Design the pin that joins a toy robot's crank to its wooden leg. The leg turns on it about twice a second and must neither bind nor come off.

Along the pin, from the crank disc's outer face:
- Inward: an acetal disc 3.5 mm thick with a 1.92 mm hole. The pin must not come through.
- Outward: the leg, 2.5 mm thick with a 2.7 mm hole, standing 0.5 mm from the disc. It needs some free play on both sides.
- Beyond the leg: a soft retaining collar, 4 mm long, 1.9 mm bore.

Also:
- Pupils push the parts together and cannot measure gaps.
- Held leg: 11.3 N across the pin.
- Dry rooms, wax as the only lubricant.
- 40,000 a year.

Since nobody will measure the gap, the pin has to set it. I give it a 2.5 mm journal 3.25 mm long between two 2 mm ends. The disc stops at one shoulder and the collar at the other, so the 2.5 mm leg always has 0.75 mm of play.

The inner end is 3.3 mm long and stays 0.2 mm inside the disc. The outer end is 5.95 mm, enough for the whole collar. Both have 0.3 mm chamfers to start the push.

Bending is greatest where the pin enters the disc. With the load at the far end of the journal, 11.3 × 3.25 = 37 N mm on a 2 mm section gives 47 MPa, low for C45 steel. At 40,000 a year I have the steps cold headed from wire. A short knurl is rolled on each end for grip, and nickel plating keeps rust off.

The part in OpenSCAD (millimetres):

```openscad
// Crank pin. Its inner end lies on z = 0 and z points outward, so the disc's outer face is at z = 3.3. The knurls are not drawn.

$fn = 96;

PLY = 2.5;
ROD_D = 2.5;
ROD_END_D = 2;
ROD_CHAMFER = 0.3;
END_PLAY = 0.25;
BODY_INNER = 20.6;
PIN_L = 12.5;
DISC_T = 3.5;
COLLAR_L = 4;
SIDE_OUT = BODY_INNER / 2 + PLY;
DISC_X = SIDE_OUT + END_PLAY + COLLAR_L;
LEG_X = SIDE_OUT + 2 * COLLAR_L + END_PLAY;  // two spacers, each as long as a collar, part the leg from the toy's body; they sit on the leg's upper guide rod, not on this pin
LEG_COLLAR_X = LEG_X + PLY + END_PLAY;
PIN_SEAT = DISC_T - 0.2;
PIN_X = DISC_X + DISC_T - PIN_SEAT;

// Radius and height of each corner of the stepped rod with chamfered ends, from the axis round to the axis.
module rod_profile() {
    end_r = ROD_END_D / 2;
    mid_r = ROD_D / 2;
    mid_top = LEG_COLLAR_X - PIN_X;

    polygon([
        [0, 0],
        [end_r - ROD_CHAMFER, 0],
        [end_r, ROD_CHAMFER],
        [end_r, PIN_SEAT],
        [mid_r, PIN_SEAT],
        [mid_r, mid_top],
        [end_r, mid_top],
        [end_r, PIN_L - ROD_CHAMFER],
        [end_r - ROD_CHAMFER, PIN_L],
        [0, PIN_L]
    ]);
}

rotate_extrude() rod_profile();
```
